Punched slugs, each up to 0.1 kg, collect in a drawer at the foot of a press, which the operator pulls out at the front and empties at least once a day. It slides on a flat steel plate between two walls 400 mm apart; from the front end of those walls, a cross rib 1100 mm in stops it, and the slugs fall from a 111 mm pipe centred 860 mm in, whose end is 165 mm above the plate. On its way out it passes below a cover whose edge is 134 mm above the plate, and 60 drawers are needed a year.

The drawer should hold a day's slugs, so it nearly fills the space it has: 1100 mm long, up to the rib, and 380 mm wide, which leaves 10 mm at each wall. A side folded 1° too far out leans 2 mm outward at its rim (120 mm × tan 1°), so with only 0.5 mm at each wall the drawer could jam. The 10 mm takes up the errors of folds and walls, and the paint. Its sides are 120 mm high and pass 14 mm under the cover's edge. That makes about 49 litres. But the slugs all drop at one place and heap up there. At a slope of 35°, the heap reaches the rim with at most some 8 litres, or 32 kg (a blunt cone 118 mm high, 111 mm across at the top and 448 mm at the foot). A higher heap catches on the cover's edge when the drawer is pulled, and in the end blocks the pipe. So the drawer must be emptied, or the heap raked level, before it stands above the rim, even if that is more than once a day.

It is one piece of 2 mm DC01 sheet, laser cut, with four sides folded up, then painted. At 60 a year, folding needs no press tool. The corners are left open, without welds. While the drawer is in place, the plate below supports the whole floor, so 2 mm is enough for it.

A slot of 110 x 30 mm in the front wall takes the fingers. It starts 70 mm above the floor, so slugs that lie lower stay in.

Filled to the rim it would weigh some 190 kg (49 L × 7.85 kg/L, half of it air), too much to pull by hand. It has to be emptied well before that.

CAD program (OpenSCAD, mm):

```openscad
/* Slug drawer. */

$fn = 96;

SHEET = 2;  // thickness; the inside bend radius is the same
WEB_IN = 200;
FRAME_X0 = 300;
BED_RIB_X0 = 1400;
DRAWER_L = BED_RIB_X0 - FRAME_X0;
WALL_GAP = 10;  // at each wall, for the errors of folds and walls, and the paint
DRAWER_W = 2 * (WEB_IN - WALL_GAP);
DRAWER_H = 120;
back = 2 * SHEET;  // outside bend radius, and the setback of each fold
eps = 0.01;

function arc(r, a0, a1, n = $fn / 4) =
    [for (i = [0:n]) let (a = a0 + (a1 - a0) * i / n) [r * cos(a), back + r * sin(a)]];

module oblong(u0, u1, v0, v1, r) {
    offset(r) offset(delta = -r)
        translate([u0, v0]) square([u1 - u0, v1 - v0]);
}

// The section of a folded edge: the bend starts at x = 0 and the flange rises along y.
module strip(height) {
    polygon(concat(
        [[-eps, 0]],
        arc(back, -90, 0),
        [[back, height], [back - SHEET, height]],
        arc(back - SHEET, 0, -90),
        [[-eps, SHEET]]
    ));
}

module flange(length, height) {
    rotate([90, 0, 0])
        linear_extrude(length, center = true) strip(height);
}

// A sheet with its outer face on z = 0 and a flange on each edge; the corners are open.
module tray(l, w, h) {
    flat_l = l - 2 * back;
    flat_w = w - 2 * back;
    translate([-flat_l / 2, -flat_w / 2, 0]) cube([flat_l, flat_w, SHEET]);
    for (a = [0, 180]) {
        rotate(a) translate([flat_l / 2, 0, 0]) flange(flat_w, h);
        rotate(a + 90) translate([flat_w / 2, 0, 0]) flange(flat_l, h);
    }
}

difference() {
    translate([DRAWER_L / 2, 0, 0]) tray(DRAWER_L, DRAWER_W, DRAWER_H);

    // hand hole
    translate([-eps, 0, 0]) rotate([90, 0, 90])
        linear_extrude(SHEET + 2 * eps) oblong(-55, 55, 70, 100, 14);
}
```
